Air drawn through a finned heat sink should not escape down the open lanes where the clamping bolts sit. Each lane is 13.6 mm wide, between fin packs that stand 43 mm off the sink base. Its bolts are 50 mm apart under 12 mm springs, which leaves 38 mm of free length between them. A stop is wanted there that blocks the lane over its full depth. It must also hold thin leads, about 1.5 mm thick, that run along the lane: some 11 mm off the base, others 37 mm off, so that none can drift into the fan just downstream. The air is warm, up to about 45 °C. With four lanes in a unit, the yearly need is 4,000.

A block of closed-cell foam does both jobs without a fastener that could work loose near the fan. It is cut from 10 mm sheet on a steel-rule die and stuck in.

The block is 43 mm long to match the fins' height. It is 15 mm wide for a 13.6 mm lane, so it is squeezed by 1.4 mm over its whole depth and seals against the uneven sides of the fins. Its 10 mm thickness fits easily between two springs.

A slit 12 mm long runs in from each end. One covers the first 12 mm from the base and the other the last 12 mm, so both lead positions fall inside. The leads part the foam there, and it grips them. The outer slit's open end lets a lead be pressed in sideways, with its connector already on.

Each slit is a plain cut, with no foam taken out. Slits 1.3 mm wide would leave the foam beside them only 13.7 mm wide in all, and so just 0.1 mm of squeeze over 24 of the 43 mm, which would not surely seal. A plain cut also grips the leads more firmly, and it suits the die: a single rule makes such a cut, while two rules 1.3 mm apart would jam with waste from the 10 mm sheet. The model draws the cuts 0.1 mm wide only to show them.

The part in FreeCAD (millimetres):

```python
"""Lane plug. x runs out from the sink base, which lies at x = -21.5; y runs across the lane and z along it."""

import FreeCAD as App
import Part
from FreeCAD import Vector

SINK_L = 116
AIR_FIN = dict(thickness=0.4, pitch=2, height=43, count=16, length=SINK_L)
PLUG_W = 15
PLUG_T = 10
PLUG_SLIT = (12, 0.1)  # plain cuts, drawn 0.1 wide only to show them; no foam is taken out

length = AIR_FIN["height"]
slit_l, slit_w = PLUG_SLIT

plug = Part.makeBox(length, PLUG_W, PLUG_T, Vector(-length / 2, -PLUG_W / 2, 0))
for x in (-length / 2, length / 2 - slit_l):
    plug = plug.cut(Part.makeBox(slit_l, slit_w, PLUG_T, Vector(x, -slit_w / 2, 0)))

result = plug
Part.show(result)
```
